- Rear walking floor of a submersible's cabin, one a year.
- Datum: centre line at the first fixed bearer; y runs aft.
- Bearers, 30 wide: y −570, 0, 570, 1,140, 1,710, 2,650. Those at 0 and 1,710 have M10 threads at x ±230.
- The next floor ends at y −572. Frames leave 1,221 mm of width.
- The hull shortens about 1.4 mm between the fixed bearers at depth.
- Units stand at x ±430, y −110, 340, 840 and 1,340, each on four M6 screws, 280 × 312 mm apart.
- Cables drop through 120 mm edge liners under both units at −110, port at 340, and both at 840.
- Hull fittings at y 855 need a 400 mm access hole. Its cover has four M6 screws at radius 215, at 45°.
- A person, 1,000 N, may stand anywhere.

The longest gap between bearers, 940 mm, sets the thickness. With 1,000 N in its middle, the moment is 235 N m. If only 400 mm of the width helps, a 10 mm plate sees 35 MPa, which 5052-H32 carries easily. Aluminium keeps this large sheet light, and 10 mm also gives the M6 screws enough thread, so no nuts are needed underneath.

The plate is 1,200 mm wide, about 10 mm clear of the frames on each side, and 3,238 long. It starts on half of the first bearer and leaves the other half to its neighbour.

Four M10 screws hold it, in 13 mm holes. These give 1.5 mm each way, more than the hull's 1.4 mm.

All openings are laser cut in one setting: those four, the access hole, five cable holes and 36 holes for M6, which are then tapped.

The model, in FreeCAD:

```python
"""Aft floor. x is to port, y aft from the craft's bow and z up from its keel: the brief's datum lies at y = 5810, and the floor's top at z = 1200."""

import math
import FreeCAD as App
import Part
from FreeCAD import Vector

SIDES = (-1, 1)  # starboard, port
STRAKE_YS = (1100, 3330, 5450, 7420, 8360)  # the girth seams lie in the open, between frames
STERN_Y = STRAKE_YS[-1]
FRAME_YS = [*[1250 + 570 * k for k in range(12)], STERN_Y + 100]  # the last one lies in the stern head, behind the hatch
PENETRATOR_PLATES = {"signal": (2675, -90), "power": (4385, -115), "deck": (6665, 90), "release": (6665, -90), "air": (7180, 90)}
FLOOR_Z = 1200
FLOOR_T = 10
FLOOR_W = 1200
FLOOR_SPANS = {"Fore floor": (450, FRAME_YS[4] - 2, 0, 3), "Mid floor": (FRAME_YS[4] + 2, FRAME_YS[7] - 2, 5, 6), "Aft floor": (FRAME_YS[7] + 2, FRAME_YS[-1] + 20, 8, 11)}  # from, to, and the frames that it is screwed to
FLOOR_SCREW_X, FLOOR_SCREW_HOLE = 230, 13  # the holes let the hull shrink under the floor
MANHOLE_YS, MANHOLE_D, MANHOLE_LAP = [PENETRATOR_PLATES[name][0] for name in ("signal", "power", "release")], 400, 30
CABIN_X = 430
CABIN_BOLTS = (280, 312)
CABLE_WELL = 120
RACKS = {"Driver panel": (1, 3050, "Recorder"), "Ballast panel": (-1, 3750, "Sonar display"), "Switch panel": (1, 3750, "Telephone")}  # side, y, and what stands on it
CABIN_UNITS = [("Main controller", -1, 4200), ("Converter", 1, 4200), ("Lift controller", -1, 4560), ("Pump starter", 1, 4560), ("Gyrocompass", 1, 5700), ("Cabin battery", -1, 5700), ("Scrubber", 1, 6150), ("Scrubber", -1, 6650), ("Hand pump", 1, 6650)]
STORES = [("Crew seat", 0, 1350), ("Crew seat", -1, 3050), ("Oxygen bottles", -1, 6150), ("Oxygen bottles", -1, 7150), ("Extinguisher", 1, 7150)]
CONSOLE_WELL = (0, 1060)


def polar(radius, degrees, centre=(0, 0)):
    angle = math.radians(degrees)
    return centre[0] + radius * math.cos(angle), centre[1] + radius * math.sin(angle)


def hole(diameter, x, y):
    """A hole through the floor."""
    return Part.makeCylinder(diameter / 2, FLOOR_T + 2, Vector(x, y, BEARER_TOP - 1))


def corners(width, length):
    return [(x * width / 2, y * length / 2) for x in SIDES for y in SIDES]


BEARER_TOP = FLOOR_Z - FLOOR_T


def manhole_screws(y):
    return [polar((MANHOLE_D + MANHOLE_LAP) / 2, 45 + 90 * k, (0, y)) for k in range(4)]


def floor_screws(name):
    return [(side * FLOOR_SCREW_X, FRAME_YS[k]) for k in FLOOR_SPANS[name][2:] for side in SIDES]


def floor_plate(name):
    start, end = FLOOR_SPANS[name][:2]
    plate = Part.makeBox(FLOOR_W, end - start, FLOOR_T, Vector(-FLOOR_W / 2, start, BEARER_TOP))
    plate = plate.makeFillet(20, [e for e in plate.Edges if e.BoundBox.ZLength > FLOOR_T / 2])
    cover_screws_at = [spot for y in MANHOLE_YS for spot in manhole_screws(y)]
    holes = [hole(FLOOR_SCREW_HOLE, x, y) for x, y in floor_screws(name)]
    for spots, diameter in ((cabin_screws() + cover_screws_at, 6), (FLOOR_CABLE_HOLES, CABLE_WELL), ([(0, y) for y in MANHOLE_YS], MANHOLE_D)):
        holes += [hole(diameter, x, y) for x, y in spots if start < y < end]
    return plate.cut(holes)


WIRED = [*[rack[:2] for rack in RACKS.values()], *[unit[1:] for unit in CABIN_UNITS]]
FLOOR_CABLE_HOLES = [CONSOLE_WELL, *[(side * CABIN_X, y) for side, y in WIRED]]


def cabin_screws():
    return [(side * CABIN_X + dx, y + dy) for side, y in (*WIRED, *[store[1:] for store in STORES]) for dx, dy in corners(*CABIN_BOLTS)]


result = floor_plate("Aft floor")
Part.show(result)
```
